- One of two fixings that join a clear guard hood to the base plate of an 18 kg bench machine, one along each side wall.
- Datum: the corner where the wall's inner face meets the plate; lengths from the wall's middle.
- Plate: M3 threads 8 inward, at ±50.
- Wall: 5 thick, with 3.6 holes 7 high, at ±50. M3 screws come from outside, and nobody can hold nuts inside.
- The wall is 135 long between the front and back panes.
- Somebody will lift the machine by its hood: 88 N upward on each strip.
- The hood comes off for service, so the threads are used repeatedly.
- Seen through the hood; splashed with electrolyte.
- Quantity: 600 a year.

Screws at right angles to each other call for an angle. It is cut from 1.5 mm stainless 304 sheet and bent once, with legs of 12 and a length of 112, which covers the screws at ±50 and leaves room at both ends. Stainless stays clean in view and needs no coating.

Lifting by the hood puts 44 N on each plate screw, at most 8 from the upright leg. Even if only 15 mm of strip works there, the stress is 44 × 8 × 6 / (15 × 1.5²) = 63 MPa.

Nobody can hold nuts inside, and 1.5 mm is too thin for a thread that is used again and again. So the upright leg has 4.2 holes for M3 clinch nuts, pressed in from the inside. They must be of the hardened stainless kind made for stainless sheet, as ordinary ones are too soft to bite into 304 and would turn or drop out. The flat leg has 3.4 clearance holes. All lie close to the bend and would distort, so they are drilled after bending. The upper corners are rounded by 2 for the hands that reach in.

The model, in build123d:

```python
"""Hood strip."""

from build123d import *

CLEARANCE = {2: 2.4, 3: 3.4, 4: 4.5, 5: 5.5, 6: 6.6, 8: 9}
STRIP_L, STRIP_LEG, STRIP_T, STRIP_SCREW_Y, STRIP_SCREW_H, STRIP_SCREW_IN = 112, 12, 1.5, 50, 7, 8
STRIP_CORNER, CLINCH_HOLE = 2, 4.2
SIDE_HOLES = [(s * STRIP_SCREW_Y, STRIP_SCREW_H) for s in (-1, 1)]


def angle_section(leg_x, leg_y, thick):
    """A bent angle with its heel at the origin; the inner radius is one thickness."""
    with BuildSketch() as section:
        Polygon((0, 0), (leg_x, 0), (leg_x, thick), (thick, thick), (thick, leg_y), (0, leg_y), align=None)
        fillet(section.vertices().sort_by_distance((thick, thick))[0], thick)
        fillet(section.vertices().sort_by_distance((0, 0))[0], 2 * thick)
    return section.sketch


with BuildPart() as strip:
    extrude(Plane.XZ * angle_section(STRIP_LEG, STRIP_LEG, STRIP_T), STRIP_L / 2, both=True)
    fillet(strip.edges().filter_by(Axis.X).group_by(Axis.Z)[-1], STRIP_CORNER)
    with Locations((STRIP_SCREW_IN, -STRIP_SCREW_Y), (STRIP_SCREW_IN, STRIP_SCREW_Y)):
        Hole(CLEARANCE[3] / 2)
    with Locations(Plane.YZ), Locations(*SIDE_HOLES):
        Hole(CLINCH_HOLE / 2)

result = strip.part
```
